- Yearly need: 200,000. It closes the lower end of a micro steering servo and keeps the parts above it in place.
- Datum: rim at z = 0, body centre at x = 0. It meets a 22.8 x 12.2 mm case with a locating lip 0.4 mm high and wide, broken at x = -5.3.
- Sensor: 9.6 mm round at x = -5.3, base at z = +5.2; it must be held upward near y = ±4.5.
- Board: 9.8 mm wide, underside z = -1.65, with a notch 1.6 mm wide in each long side at x = -5.3; it rests against ribs above at x = -8 and -0.3. Components face down.
- Motor: 10 x 8 mm at x = 6.3, rear face z = -3.6, with a 3 mm boss 0.4 mm high. Its two solder tags, 1 mm wide at y = ±3.4, and their wires reach down to z = -4.15; keep clear of them.
- Lead collar: soft, neck 4.1 mm wide, 1.5 mm of it below the rim at the -x end; squeeze it by 0.3 mm.
- Four 1.0 mm screws at (±10, ±4.7), heads 1.9 x 0.5 mm, seated at z = -4.7.
- Depth available: 7 mm. Dust and grit outside.

This cover has to touch several parts at once and still let the seam shut. So wherever it clamps something hard, it does so with small tips that crush. It is moulded in ABS with a straight pull.

Two props, 1.2 mm wide, run up the side walls through the board's notches. Their tapered tips reach 0.05 mm into the sensor's base and also lead the cover in. Four ledges stop 0.2 mm below the board, and a ridge on each closes that gap with 0.05 mm to crush.

The motor already has its own seat, so a ring 0.1 mm below its rear face is enough to keep it there. But its wires end only 0.05 mm above the floor, so a motor that slips back onto the ring presses them 0.05 mm into it. As drawn, the cover doesn't surely keep clear of them. The floor needs two grooves, 0.2 mm deep and 1.2 mm wide, at y = ±3.4 from x = 2 to 7; they leave the wires 0.15 mm of room even then, and 0.8 mm of floor. The end wall's notch is 1.2 mm deep, which squeezes the collar by 0.3 mm.

The cover is 5.2 mm deep with a 1 mm floor. Reliefs of 0.5 mm at the corners take the screw heads flush.

CAD program (FreeCAD, mm):

```python
"""Bottom cover. Its rim is at z = 0; DECK_UNDER and the constants ending in _Z count from the middle case's top, MIDDLE_H above the rim."""

import FreeCAD as App
import Part
from FreeCAD import Vector
from math import atan2, degrees, radians, sqrt, tan

LENGTH = 22.8
WIDTH = 12.2
CORNER_R = 0.8
MIDDLE_H = 10.4
BOTTOM_H = 5.2
EDGE_R = 0.3
DRAFT = 0.5
WALL = 1.0
FLOOR = 1.0
INNER_R = 0.2
LEAD_IN = 0.3
LEAD_TAPER = 30
LIP_PLAY, SLIP_PLAY, CLEAR = 0.05, 0.1, 0.2
DECK_UNDER = -2.0
NIP = 0.05
TONGUE_W, TONGUE_H, TONGUE_SIDE, TONGUE_END = 0.4, 0.4, 17.0, 6.0  # lip of the lower seam
RELIEF, RELIEF_R, RELIEF_H = 2.5, 1.0, 0.5
OUTPUT_X, IDLER_CENTRES = -5.3, 6.0
MOTOR_CENTRES = 5.6
IDLER_X = OUTPUT_X + IDLER_CENTRES
MOTOR_X = IDLER_X + MOTOR_CENTRES
SCREW_X, SCREW_Y, POST_R, POST_BLEND = 10.0, 4.7, 1.4, 0.3
SCREW_D = 1.0
SCREW_CLEAR = 1.1
SCREWS = [(sx * SCREW_X, sy * SCREW_Y) for sx in (-1, 1) for sy in (-1, 1)]
BORE_LEAD = 0.1
MOTOR_D = 10.0
MOTOR_FLATS = 8.0
MOTOR_L = 12.0
MOTOR_REAR_D = 3.0
MOTOR_END_Z = DECK_UNDER - MOTOR_L
POT_H = 3.2
POT_BASE_Z = DECK_UNDER - POT_H
PROP_W, PROP_Y, PROP_TIP = 1.2, 4.55, 0.4  # the bottom cover's two props under its base
CORE_D = 1.0
COLLAR_H = 2.0
COLLAR_NECK = 4.1
COLLAR_PINCH = 0.3
COLLAR_SEAT, NOTCH_FLARE = 0.5, 10  # it sits so deep in the middle case; the flanks of both notches open out
LEAD_Z = COLLAR_SEAT - MIDDLE_H - (COLLAR_H - COLLAR_PINCH) / 2
BOARD_W = 9.8
BOARD_T = 0.8
BOARD_Z = LEAD_Z - CORE_D / 2
BOARD_LEDGE, RIB_T, REST_X = 0.5, 0.9, -8.0
PEG_X = -0.3


def rounded(corners):
    """A closed wire with right-angled corners, each given as x, y and radius."""
    points = [Vector(x, y, 0) for x, y, r in corners]
    arcs = []
    for i, (x, y, r) in enumerate(corners):
        corner = points[i]
        back = (points[i - 1] - corner).normalize()
        ahead = (points[(i + 1) % len(points)] - corner).normalize()
        middle = corner + (back + ahead) * (r * (1 - sqrt(0.5)))
        arcs.append((corner + back * r, middle, corner + ahead * r))
    edges = []
    for i, arc in enumerate(arcs):
        edges.append(Part.Arc(*arc).toShape())
        edges.append(Part.LineSegment(arc[2], arcs[(i + 1) % len(arcs)][0]).toShape())
    return Part.Wire(edges)


def rounded_rectangle(length, width, r):
    x, y = length / 2, width / 2
    return rounded([(x, y, r), (-x, y, r), (-x, -y, r), (x, -y, r)])


def rectangle(x_min, x_max, y_min, y_max, grow=0.0):
    x_min, x_max, y_min, y_max = x_min - grow, x_max + grow, y_min - grow, y_max + grow
    return Part.makePolygon([Vector(x_min, y_min, 0), Vector(x_max, y_min, 0), Vector(x_max, y_max, 0),
                             Vector(x_min, y_max, 0), Vector(x_min, y_min, 0)])


def tapered(outline, start, height, angle=DRAFT, grow=0.0):
    """A solid from the height start on, narrowing as it goes; a negative height goes down. outline draws the wire for a given growth."""
    near = outline(grow)
    far = outline(grow - abs(height) * tan(radians(angle)))
    near.translate(Vector(0, 0, start))
    far.translate(Vector(0, 0, start + height))
    return Part.makeLoft([near, far], True, True)


def edges_at(shape, z):
    return [e for e in shape.Edges if abs(e.CenterOfMass.z - z) < 0.01]


def mirrored(shape):
    return shape.mirror(Vector(0, 0, 0), Vector(0, 1, 0))


def case_outline(grow=0.0):
    return rounded_rectangle(LENGTH + 2 * grow, WIDTH + 2 * grow, CORNER_R + grow)


def room_outline(grow=0.0):
    """The room inside the walls, with a screw post in each corner."""
    x, y = SCREW_X - POST_R + grow, SCREW_Y - POST_R + grow
    x_wall, y_wall = LENGTH / 2 - WALL + grow, WIDTH / 2 - WALL + grow
    blend, post = POST_BLEND + grow, POST_R - CLEAR - grow
    quarter = [(x_wall, y, blend), (x, y, post), (x, y_wall, blend)]
    return rounded(
        quarter
        + [(-px, py, r) for px, py, r in reversed(quarter)]
        + [(-px, -py, r) for px, py, r in quarter]
        + [(px, -py, r) for px, py, r in reversed(quarter)]
    )


def motor_outline(grow=0.0):
    r = MOTOR_D / 2 + grow
    x = MOTOR_FLATS / 2 + grow
    y = sqrt(r**2 - x**2)
    return Part.Wire([
        Part.Arc(Vector(x, y, 0), Vector(0, r, 0), Vector(-x, y, 0)).toShape(),
        Part.LineSegment(Vector(-x, y, 0), Vector(-x, -y, 0)).toShape(),
        Part.Arc(Vector(-x, -y, 0), Vector(0, -r, 0), Vector(x, -y, 0)).toShape(),
        Part.LineSegment(Vector(x, -y, 0), Vector(x, y, 0)).toShape(),
    ])


def collar_notch(depth):
    """Cuts the end wall from z = 0 to depth, up or down; it is as wide as the collar's neck at its floor."""
    floor = COLLAR_NECK / 2
    mouth = floor + abs(depth) * tan(radians(NOTCH_FLARE))
    x = -LENGTH / 2 - WALL - CLEAR
    profile = Part.makePolygon([Vector(x, -mouth, 0), Vector(x, mouth, 0), Vector(x, floor, depth),
                                Vector(x, -floor, depth), Vector(x, -mouth, 0)])
    return Part.Face(profile).extrude(Vector(2 * (WALL + CLEAR), 0, 0))


def tongue(depth, grow=0.0):
    """The lip of the lower seam: along both sides, with a gap at each prop, and along the motor's end."""
    width = TONGUE_W + 2 * grow
    side = TONGUE_SIDE / 2 + grow
    gap = PROP_W / 2 + CLEAR - grow
    y = WIDTH / 2 - WALL - grow
    parts = [Part.makeBox(width, TONGUE_END + 2 * grow, depth,
                          Vector(LENGTH / 2 - WALL - grow, -TONGUE_END / 2 - grow, -depth))]
    for x_min, x_max in [(-side, OUTPUT_X - gap), (OUTPUT_X + gap, side)]:
        for y_min in (y, -y - width):
            parts.append(Part.makeBox(x_max - x_min, width, depth, Vector(x_min, y_min, -depth)))
    return parts


def board_ribs(out, start, height):
    """Four ledges that reach under the board's long edges, and by out beyond its sides; the first two run on into the screw posts."""
    ribs = []
    for x_min, x_max in [(REST_X - RIB_T, REST_X + RIB_T / 2), (PEG_X - RIB_T / 2, PEG_X + RIB_T / 2)]:
        rib = tapered(
            lambda grow: rectangle(x_min, x_max, BOARD_W / 2 - BOARD_LEDGE, BOARD_W / 2 + out, grow),
            start, height)
        ribs += [rib, mirrored(rib)]
    return ribs


def prop_outline(grow=0.0):
    """One prop: round toward the case's middle, and flat where it slides along the wall at +y."""
    r = PROP_W / 2 + grow
    flat = WIDTH / 2 - WALL - LIP_PLAY + grow
    return Part.Wire([
        Part.LineSegment(Vector(-r, flat, 0), Vector(-r, PROP_Y, 0)).toShape(),
        Part.Arc(Vector(-r, PROP_Y, 0), Vector(0, PROP_Y - r, 0), Vector(r, PROP_Y, 0)).toShape(),
        Part.LineSegment(Vector(r, PROP_Y, 0), Vector(r, flat, 0)).toShape(),
        Part.LineSegment(Vector(r, flat, 0), Vector(-r, flat, 0)).toShape(),
    ])


def screw_windows(depth):
    """Opens the two screw holes beside the motor toward it, where only a skin would part them from its way."""
    window = tapered(lambda grow: rectangle(-POST_R, 0, -SCREW_D / 2, SCREW_D / 2, grow), 0, depth)
    return [
        window.rotated(Vector(0, 0, 0), Vector(0, 0, 1), degrees(atan2(y, x - MOTOR_X))).translated(Vector(x, y, 0))
        for x, y in SCREWS if x > 0
    ]


floor = FLOOR - BOTTOM_H
ledge = BOARD_Z + MIDDLE_H - BOARD_T - CLEAR
shoulder = POT_BASE_Z + MIDDLE_H + NIP - PROP_TIP

cover = tapered(case_outline, 0, -BOTTOM_H)
cover = cover.makeFillet(EDGE_R, edges_at(cover, -BOTTOM_H))
relief = Part.Face(rounded_rectangle(2 * RELIEF, 2 * RELIEF, RELIEF_R)).extrude(Vector(0, 0, RELIEF_H))
cover = cover.cut([relief.translated(Vector(sx * LENGTH / 2, sy * WIDTH / 2, -BOTTOM_H))
                   for sx in (-1, 1) for sy in (-1, 1)])

# From here on all is inside, but for the collar's notch and the screw holes
room = tapered(room_outline, 0, floor)
room = room.makeFillet(INNER_R, edges_at(room, floor))
cover = cover.cut(room)
bore = Part.Face(motor_outline(SLIP_PLAY)).extrude(Vector(0, 0, MOTOR_END_Z + MIDDLE_H - LEAD_IN))
cover = cover.cut(bore.translated(Vector(MOTOR_X, 0, 0)))
bore_lead = tapered(motor_outline, 0, -LEAD_IN, LEAD_TAPER, SLIP_PLAY + BORE_LEAD)
cover = cover.cut(bore_lead.translated(Vector(MOTOR_X, 0, 0)))
cover = cover.cut(tongue(TONGUE_H + SLIP_PLAY, LIP_PLAY))
cover = cover.cut(collar_notch(COLLAR_SEAT + COLLAR_PINCH - COLLAR_H))

# Four ledges clamp the board against the middle case's ribs; their ridges crush, so that the seam always shuts
cover = cover.multiFuse(board_ribs(TONGUE_W, floor, ledge - floor)).removeSplitter()
ridges = []
for x in (REST_X, PEG_X):
    half, height, y = (RIB_T - LEAD_IN) / 2, CLEAR + NIP, BOARD_W / 2
    profile = Part.makePolygon([
        Vector(x - half, y, ledge), Vector(x + half, y, ledge),
        Vector(x + half - height, y, ledge + height), Vector(x - half + height, y, ledge + height),
        Vector(x - half, y, ledge),
    ])
    ridge = Part.Face(profile).extrude(Vector(0, SLIP_PLAY - BOARD_LEDGE, 0))
    ridges += [ridge, mirrored(ridge)]
cover = cover.multiFuse(ridges).removeSplitter()

# Two props pass the board's notches and hold the potentiometer against the deck; their tapered tips lead the cover in, and crush
prop = tapered(prop_outline, 0, shoulder)
prop = prop.multiFuse([
    tapered(prop_outline, shoulder, PROP_TIP, LEAD_TAPER, -shoulder * tan(radians(DRAFT))),
    tapered(prop_outline, 0, floor, -DRAFT),
    Part.makeBox(PROP_W, LEAD_IN, -floor, Vector(-PROP_W / 2, WIDTH / 2 - WALL - LEAD_IN / 2, floor)),
]).removeSplitter()
props = [p.translated(Vector(OUTPUT_X, 0, 0)) for p in (prop, mirrored(prop))]
cover = cover.multiFuse(props).removeSplitter()

# A ring close under the motor's end cap keeps the motor in its seat
ring_h = MOTOR_END_Z + MIDDLE_H - SLIP_PLAY - floor
ring_base = Vector(MOTOR_X, 0, floor)
ring = Part.makeCylinder(MOTOR_REAR_D / 2 + CLEAR + WALL, ring_h, ring_base)
ring = ring.cut(Part.makeCylinder(MOTOR_REAR_D / 2 + CLEAR, ring_h, ring_base))
cover = cover.fuse(ring).removeSplitter()

cover = cover.cut([Part.makeCylinder(SCREW_CLEAR / 2, BOTTOM_H, Vector(x, y, -BOTTOM_H)) for x, y in SCREWS])
cover = cover.cut(screw_windows(MOTOR_END_Z + MIDDLE_H))

result = cover.removeSplitter()
Part.show(result)
```
